Please design the plate that closes the front and the back of a small humanoid's torso; 2,000 a year. Datum: the robot's centreline and shoulder line.

All servos have 40 x 20 x 40.5 mm cases, the shaft 10 mm from one end. The screw pilots of the shoulder and hip servos lie, from the shaft toward the tail, at (20, ±7) and (27, 0) on the driven face, and at (12.5, ±7.5), (27.5, ±7.5) and (-7.5, ±7.5) on the other. A round boss stands out about the shaft's axis on both faces: 13 mm across and 1.5 mm high on the driven face, 12 mm and 1.2 mm on the other.

- Shoulder servos: shafts sideways on the shoulder line, case middles at ±49 mm, tails down.
- Hip servos: shafts fore and aft at (±32.5, -99.5), tails inward, filling the 40.5 mm between the plates. A 20 mm disc turns on each shaft.
- Head servo ear: M3 at (±5, -16).
- Controller: M3 at (±19, -16) and (±19, -73).
- Chest cover: 4.2 mm press-in standoffs at (±55.5, -33).

Each servo can stall at 1.27 N m. Dealers want few kinds of spares.

Few spares means one plate for front and back, so it carries holes for both faces of the hip servos. At 2,000 a year I laser cut it from 1.5 mm 5052-H32 and bend four flanges.

The hip servos fill the gap, so they screw flat against a tongue 40 mm wide. Its edges stay 12.5 mm from the hip shafts, which clears the 10 mm radius of the discs.

The shoulder servos stand crosswise, so they need walls at right angles. A 20 mm side flange from each plate covers the outer face below the shaft, and the pair leaves 3.5 mm between them. A short neck flange reaches one pilot near the nose on the inner face. The opposite neck flange would block the screwdriver, so one of the two has a 4 mm hole in line with that screw. The lower free corner of each neck flange is rounded to 5 mm, which passes the servo's 12 mm boss by 0.86 mm. Rounded to 3 mm it would pass by only 0.03 mm, and a bend can't be held that closely.

The top edge dips to 5 mm below the shoulder line between the necks. Windows lighten the middle.

CAD program (build123d, mm):

```python
"""Torso plate. Front and back alike, outer face on z = 0. Its flanges take the shoulder servos, its tongue the hip servos."""

import math
from build123d import *

T, BEND_R = 1.5, 1.5
SETBACK = T + BEND_R  # of a square bend, from its outer face
M3_HOLE = 3.2
CASE_HOLE = 2.2
SEAT_PLAY = 0.2  # of a servo in its channel; the case's chamfers lead it in, and the screws close the cheeks
SERVO_NOSE = 10
SERVO_TAIL = 30
SERVO_H = 40.5
FACE = SERVO_H / 2
PATTERN_X, SQUARE, CIRCLE_R = 20, 7.5, 7  # the case's screw pattern: its middle, half its square, its circle
DRIVEN_PILOTS = [(PATTERN_X, CIRCLE_R), (PATTERN_X, -CIRCLE_R), (PATTERN_X + CIRCLE_R, 0)]
IDLER_PILOTS = [(PATTERN_X + i * SQUARE, j * SQUARE) for i in (-1, 1) for j in (1, -1)]
EAR_PITCH = (48, 10)
DRIVE_Z = 26.5
FORK_REACH = 22
HOLDER_HALF = FACE + SEAT_PLAY / 2 + T
SHOULDER_X, HIP_X, HIP_Z, HEAD_Z = 97.5, 32.5, -99.5, 18
PITCH_SERVO_X, PLATE_Y = SHOULDER_X - FORK_REACH - DRIVE_Z, FACE + T
PLATE_HALF, NECK_HALF = PITCH_SERVO_X + HOLDER_HALF, PITCH_SERVO_X - HOLDER_HALF
PLATE_TOP, ARMPIT, WAIST, PELVIS = 11, (66, -30), (36, -87.5), (20, -111)
PLATE_NOTCH, NECK_FLANGE_Z, NECK_FLANGE_L = (17, -5), 3, 18
DRIVER_HOLE = 4  # in one neck flange, in line with the other's screw
SIDE_FLANGE_L, SIDE_FLANGE_CUT = 20, (10.5, -10)
PLATE_WINDOW = [(5.3, -48.5, 1), (5.3, -67.5, 1), (39, -33.5, 1)]
MIDDLE_WINDOW = (7, -43, -31)
PLATE_M3 = [(40, -71), (48.5, -54)]
PLATE_SMALL = [(6.5, -20), (6.5, -26.5), (18, -66.5)]
STANDOFF_D = 4.2
SHELL_SCREW = (55.5, -33)
HEAD_SCREW = (EAR_PITCH[1] / 2, HEAD_Z - (SERVO_TAIL - SERVO_NOSE) / 2 - EAR_PITCH[0] / 2)
BOARD_SCREWS = [(19, -73), (19, -16)]


def outline(*corners):
    """A face through corners (x, y) or (x, y, radius)."""
    with BuildSketch() as sketch:
        with BuildLine():
            FilletPolyline([c[:2] for c in corners], radius=[c[2] if len(c) > 2 else 0 for c in corners], close=True)
        make_face()
    return sketch.sketch


def fold(plane, edge, y0, y1, angle, start=0):
    """The bend that leaves a panel at x = edge, and the plane of the next panel, which begins at x = start."""
    lift = SETBACK if angle > 0 else -BEND_R
    root = Face(Wire.make_polygon([plane.from_local_coords((edge, y, z)) for y, z in ((y0, 0), (y1, 0), (y1, T), (y0, T))]))
    hinge = Axis(plane.from_local_coords((edge, 0, lift)), plane.y_dir * -math.copysign(1, angle))
    return Solid.revolve(root, abs(angle), hinge), Plane(plane.location * Pos(edge, 0, lift) * Rot(0, -angle, 0) * Pos(-start, 0, -lift))


side_x, neck_x, relief = PLATE_HALF - SETBACK, NECK_HALF + SETBACK, NECK_FLANGE_Z - T
side_bend, side = fold(Plane.XY, side_x, ARMPIT[1], PLATE_TOP, 90, SETBACK)
neck_bend, neck = fold(Plane.XY.rotated((0, 0, 180)), -neck_x, -PLATE_TOP, -NECK_FLANGE_Z, 90, SETBACK)
pelvis_holes = [(HIP_X - x, HIP_Z + y) for x, y in DRIVEN_PILOTS + IDLER_PILOTS[2:]]
with BuildPart() as plate:
    with BuildSketch():
        add(outline((0, PELVIS[1]), (*PELVIS, 2), (PELVIS[0], WAIST[1], 9), (*WAIST, 2), (*ARMPIT, 1), (side_x, ARMPIT[1]),
                    (side_x, PLATE_TOP), (neck_x, PLATE_TOP), (neck_x, NECK_FLANGE_Z), (neck_x + T, NECK_FLANGE_Z, 0.7),
                    (neck_x + T, relief, 0.7), (NECK_HALF, relief, 1), (*PLATE_NOTCH, 2), (0, PLATE_NOTCH[1])))
        add(outline(*PLATE_WINDOW), mode=Mode.SUBTRACT)
        half, low, high = MIDDLE_WINDOW
        add(outline((0, low), (half, low, 1), (half, high, 1), (0, high)), mode=Mode.SUBTRACT)
        with Locations(*PLATE_M3, *BOARD_SCREWS, HEAD_SCREW):
            Circle(M3_HOLE / 2, mode=Mode.SUBTRACT)
        with Locations(SHELL_SCREW):
            Circle(STANDOFF_D / 2, mode=Mode.SUBTRACT)
        with Locations(*pelvis_holes, *PLATE_SMALL):
            Circle(CASE_HOLE / 2, mode=Mode.SUBTRACT)
    with BuildSketch(side):
        short, step = SIDE_FLANGE_CUT
        add(outline((SETBACK, ARMPIT[1]), (SIDE_FLANGE_L, ARMPIT[1], 1.5), (SIDE_FLANGE_L, step, 1.5), (short, step, 2),
                    (short, PLATE_TOP, 1.5), (SETBACK, PLATE_TOP)))
        with Locations(*[(PLATE_Y - y, -x) for x, y in DRIVEN_PILOTS + IDLER_PILOTS if y > 0]):
            Circle(CASE_HOLE / 2, mode=Mode.SUBTRACT)
    with BuildSketch(neck):
        add(outline((SETBACK, -PLATE_TOP), (NECK_FLANGE_L, -PLATE_TOP, 1), (NECK_FLANGE_L, -NECK_FLANGE_Z, 5), (SETBACK, -NECK_FLANGE_Z)))  # the 5 mm corner clears the servo's boss
        with Locations((PLATE_Y - SQUARE, -SQUARE)):
            Circle(CASE_HOLE / 2, mode=Mode.SUBTRACT)
    extrude(amount=T)
    add([side_bend, neck_bend])
    mirror(about=Plane.YZ)
    with BuildSketch(Plane.YZ), Locations((SQUARE, PLATE_Y - SQUARE)):
        Circle(DRIVER_HOLE / 2)
    extrude(amount=-neck_x, mode=Mode.SUBTRACT)

result = plate.part
```
